Inside the hub of a small fan sits a magnet ring that turns round the stator. The cup holds that ring, closes its magnetic circuit and carries the plastic impeller. Datum: motor axis, z = 0 at the back of the motor.

- Magnet: brittle ring 35 mm outside, 32 mm inside, z = 9.2 to 19.2, four poles of about 62 µWb each. It is slipped in and glued.
- Hub bush: 7 mm neck through the cup's floor, with a 9 mm collar under it at z = 22.8.
- Impeller: moulded over the cup, with a hub of 22 mm outer radius from z = 7 to 26, and blades out to a radius of 37.5 mm. It must never slip at 27 mN m.
- Windings inside reach z = 20.5.
- Up to 250 rev/s, in air at 50 °C.
- 200,000 a year, at a low price.

Iron has to carry the flux, and at this number a drawn cup is the cheap way to make it: DC01 sheet, drawn in one stroke, trimmed, pierced and zinc plated.

The flux sets the thickness. Each pole's 62 µWb splits and runs both ways round the wall, so 31 µWb passes through 1.2 mm x 16.2 mm, which is about 1.6 T. Thinner sheet would drive the steel further into saturation.

The inside is 35.2 mm, which leaves 0.1 mm a side for the brittle ring and its glue. The wall runs from z = 7.8, a little past the magnet, to the floor's top at z = 24. A generous 2.4 mm inside bend lets the sheet draw without tearing.

The floor has a 7 mm hole for the bush and four 3 mm holes at a radius of 13.2 mm. Plastic flows through these four and keys the impeller; at 27 mN m each carries only 0.5 N.

CAD program (CadQuery, mm):

```python
"""Rotor cup."""

import cadquery as cq

CUP_D, CUP_T, CUP_BEND, CUP_RIM, CUP_TOP = 37.6, 1.2, 2.4, 7.8, 24
KEY_D, KEY_R, KEYS = 3, 13.2, 4
BUSH_NECK = 7


def make_cup_form(diameter, top, bend):
    return (
        cq.Workplane("XY", origin=(0, 0, CUP_RIM))
        .circle(diameter / 2)
        .extrude(top - CUP_RIM)
        .faces(">Z")
        .edges()
        .fillet(bend)
    )


cup = (
    make_cup_form(CUP_D, CUP_TOP, CUP_BEND + CUP_T)
    .cut(make_cup_form(CUP_D - 2 * CUP_T, CUP_TOP - CUP_T, CUP_BEND))
    .faces(">Z")
    .workplane(origin=(0, 0, CUP_TOP))
    .hole(BUSH_NECK)
    .faces(">Z")
    .workplane(origin=(0, 0, CUP_TOP))
    .polarArray(KEY_R, 0, 360, KEYS)
    .hole(KEY_D)
)

result = cup
```
